This cover closes a vacuum booster's oil sump, holds its shaft seal and carries its motor; 200 a year. Two shafts lie side by side, 168 mm apart; from outside, the left one drives. Distances run outward from the joint face.

- Bearing plate: end radius 179 mm about each shaft, O-ring at 147. At 164 are two 12 mm dowels, 8° above the shaft line, and M12 screws at 25° and 58° above and below it. Four more sit 164 above and below, 55 either side of the middle.
- Shaft pieces: on the right shaft they turn up to 69 mm out and 106 mm from its centre. The drive shaft runs on out through the seal, where it is 55 mm thick.
- Seal carrier, on the drive shaft: steps of 87.9 and 91.97 mm, flange seated at 134, inner O-ring at 82, four M6 on 108. An M12 x 1.5 oiler feeds it from above.
- Motor lantern: seat at 109, 124 mm bore, six M12 on 200. The 105 kg motor's middle is 500 mm beyond; its flange is 350 across.

Oil goes in from above, through the hole of an M16 x 1.5 screw plug. It stands 95 mm below the shafts and must be visible from outside. Inside is vacuum.

Cast iron, sand cast over a core, gives the sump, the seal boss and the motor seat in one piece. The spigot for the lantern and the bores for the seal carrier are cut in one set-up, so motor and seal share a centre.

The end wall is 16 mm thick. Taken as a clamped plate 267 mm wide under 1 bar, it sees 0.1 x 267² / (2 x 16²) = 14 MPa.

The motor's moment is 105 x 9.81 x 0.5 = 515 N·m, which puts 4 x 515 / (6 x 0.2) = 1.7 kN on the most loaded lantern screw. Bosses inside make the iron 38 mm deep there. The drilled holes end at 32 mm, so none opens into the vacuum.

The carrier's bore is 88 mm inside and 92 outside, with the step at 91 mm. The oilway enters at 97, so the inner O-ring never slides across its edge. A rib encloses the oilway through the sump.

The G1 sight glass sits 196 mm sideways from the motor's axis, clear of its flange.

The model, in build123d:

```python
"""Drive cover."""

from math import cos, radians, sin, tan
from build123d import *

DRAFT = 1
BREAK = 0.5  # x 45 degrees, on the cut edges that a hand meets
CENTRES = 168
HALF_C = CENTRES / 2
AXES = [(-HALF_C, 0), (HALF_C, 0)]
TAPS = {6: (16, 20), 8: (15, 19), 10: (20, 24), 12: (24, 29), 16: (32, 38), 20: (35, 42)}  # depths of thread and drill
SCREW_R = 164
DOWEL_D = 12
DOWEL_SLIP = DOWEL_D + 0.03
PLUG_D = 16
PLUG_PITCH = 1.5
PLUG_SEAT_D = 24
COVER_FLANGE_R, COVER_FLANGE_T, COVER_R, COVER_WALL, COVER_GRIP = 179.5, 20, 148, 12, 7
DRIVE_COVER_L = 109
DRIVE_COVER_WALL = 16
WALL_SEAT = 144
FILL_AT = 55
GLASS_AT = (112, -95)
GLASS_D = 33.249
NOSE_D, NOSE_PLAY, NOSE_FROM, NOSE_STEP, NOSE_TO, OILER_AT, OILER_D, OILER_SEAT_D = 124, 0.1, 74, 91, 134, 97, 12, 20
NOSE_BORES = [(88, NOSE_FROM, NOSE_STEP), (92, NOSE_STEP, NOSE_TO)]  # stepped, so that no O-ring crosses the oilway
LEAD_IN, LEAD_IN_ANGLE = 1.5, 30
LEAD_IN_L = LEAD_IN / tan(radians(LEAD_IN_ANGLE))
OILER_DEPTHS = (14, WALL_SEAT - 44)
CARRIER_CIRCLE = 108
LANTERN_CIRCLE = 200
UP = (Align.CENTER, Align.CENTER, Align.MIN)
DOWN = (Align.CENTER, Align.CENTER, Align.MAX)
CUT = Mode.SUBTRACT


def polar(r, angle, about=(0, 0)):
    return about[0] + r * cos(radians(angle)), about[1] + r * sin(radians(angle))


def circle_of(d, count, start=0):
    return [polar(d / 2, start + k * 360 / count) for k in range(count)]


def quartered(*points):
    return [(sx * x, sy * y) for x, y in points for sx in (1, -1) for sy in (1, -1)]


COVER_SCREWS = quartered(polar(SCREW_R, 25, AXES[1]), polar(SCREW_R, 58, AXES[1]), (55, SCREW_R))
DOWELS = [polar(SCREW_R, 8, AXES[1]), polar(SCREW_R, 172, AXES[0])]  # above the middle, to fit one way up
JACK_SCREWS = quartered(polar(SCREW_R, 41, AXES[1]))  # M8, to lift a cover off its dowels
CARRIER_SCREWS = circle_of(CARRIER_CIRCLE, 4, 45)
LANTERN_SCREWS = circle_of(LANTERN_CIRCLE, 6)


def facing(at, way):
    return Plane(at, z_dir=way).location


def turned(profile):
    """A solid of revolution about z, from (diameter, z) corners."""
    with BuildPart(mode=Mode.PRIVATE) as p:
        with BuildSketch(Plane.XZ):
            Polygon(*[(d / 2, z) for d, z in profile], align=None)
        revolve(axis=Axis.Z)
    return p.part


def tapped(d, pitch, thread=None, depth=None):
    """A tapped hole over its core drill, from z = 0 down."""
    thread, depth = (thread, depth) if thread else TAPS[d]
    core = round(d - pitch, 1)
    return turned([(0, 0), (0, -depth - 0.3 * core), (core, -depth), (core, -thread), (d, -thread), (d, 0)])


def rims(part, *planes):
    """The outer edges of the faces that lie in these planes."""
    faces = [f for f in part.faces().filter_by(GeomType.PLANE) for plane in planes
             if abs(f.normal_at().dot(plane.z_dir)) > 0.9999 and abs(plane.to_local_coords(f.center()).Z) < 0.01]
    return ShapeList(e for f in faces for e in f.outer_wire().edges())


def cover_outside(length):
    with BuildPart(mode=Mode.PRIVATE) as p:
        for radius, height in ((COVER_FLANGE_R, COVER_FLANGE_T), (COVER_R, length)):
            with BuildSketch():
                SlotCenterToCenter(CENTRES, 2 * radius)
            extrude(amount=height, taper=DRAFT)
        fillet(p.edges().filter_by_position(Axis.Z, COVER_FLANGE_T - 0.1, COVER_FLANGE_T + 0.1), 3)
    return p.part


def cover_room(depth):
    with BuildPart(mode=Mode.PRIVATE) as p:
        with BuildSketch():
            SlotCenterToCenter(CENTRES, 2 * (COVER_R - COVER_WALL))
        extrude(amount=depth, taper=1.5 * DRAFT)
        fillet(p.edges().group_by(Axis.Z)[-1], 10)
    return p.part


def cover_holes(length):
    """Holes for screws, dowels, jack screws, fill plug and sight glass."""
    with BuildPart(mode=Mode.PRIVATE) as p:
        with Locations(*COVER_SCREWS):
            add(turned([(0, 0), (13.5, 0), (13.5, COVER_GRIP), (20, COVER_GRIP), (20, COVER_FLANGE_T), (0, COVER_FLANGE_T)]))
        with Locations(*DOWELS):
            Cylinder(DOWEL_SLIP / 2, COVER_FLANGE_T, align=UP)
        with Locations(*JACK_SCREWS):
            Cylinder(4, COVER_FLANGE_T, align=UP)
        for d, places in ((20, COVER_SCREWS), (DOWEL_SLIP, DOWELS), (8, JACK_SCREWS)):
            with Locations((0, 0, COVER_FLANGE_T)), Locations(*places):
                Cone(d / 2, d / 2 + BREAK, BREAK, align=DOWN)
        with Locations(facing((0, WALL_SEAT, FILL_AT), (0, 1, 0))):
            Cylinder(PLUG_D / 2, 2 * COVER_WALL)
            Cylinder(PLUG_SEAT_D / 2, 5, align=UP)
        with Locations((*GLASS_AT, length)):
            Cylinder(GLASS_D / 2, 28, align=DOWN)
    return p.part


def drive_cover_room():
    """The cored sump, less the seal boss, the oilway's rib and the screw bosses."""
    floor = DRIVE_COVER_L - DRIVE_COVER_WALL
    with BuildPart(mode=Mode.PRIVATE) as p:
        add(cover_room(floor))
        with Locations((-HALF_C, 0, floor)):
            Cone(NOSE_D / 2 - 1, NOSE_D / 2, floor - NOSE_FROM, align=DOWN, mode=CUT)
            with Locations(*LANTERN_SCREWS):
                Cone(14, 16, 22, align=DOWN, mode=CUT)
        fillet([e for wire in p.faces().sort_by(Axis.Z)[-1].inner_wires() for e in wire.edges()], 4)
        with Locations(facing((-HALF_C, 0, OILER_AT), (0, 1, 0))):
            Cylinder(15, COVER_R, align=UP, mode=CUT)
    return p.part


with BuildPart() as p:
    add(cover_outside(DRIVE_COVER_L))
    add(drive_cover_room(), mode=CUT)
    with Locations((-HALF_C, 0, DRIVE_COVER_L)):
        Cylinder((NOSE_D - NOSE_PLAY) / 2, NOSE_TO - DRIVE_COVER_L, align=UP)
    chamfer(rims(p.part, *[Plane.XY.offset(z) for z in (0, DRIVE_COVER_L, NOSE_TO)]), BREAK)
    add(cover_holes(DRIVE_COVER_L), mode=CUT)
    with Locations(AXES[0]):
        for d, low, high in NOSE_BORES:
            add(turned([(0, low), (d, low), (d, high - LEAD_IN_L), (d + 2 * LEAD_IN, high), (0, high)]), mode=CUT)
    with Locations((-HALF_C, 0, NOSE_TO)), Locations(*CARRIER_SCREWS):
        add(tapped(6, 1), mode=CUT)
    with Locations((-HALF_C, 0, DRIVE_COVER_L)), Locations(*LANTERN_SCREWS):
        add(tapped(12, 1.75), mode=CUT)
    with Locations(facing((-HALF_C, WALL_SEAT, OILER_AT), (0, 1, 0))):
        add(tapped(OILER_D, PLUG_PITCH, *OILER_DEPTHS), mode=CUT)
        Cylinder(OILER_SEAT_D / 2, 5, align=UP, mode=CUT)

result = p.part
```
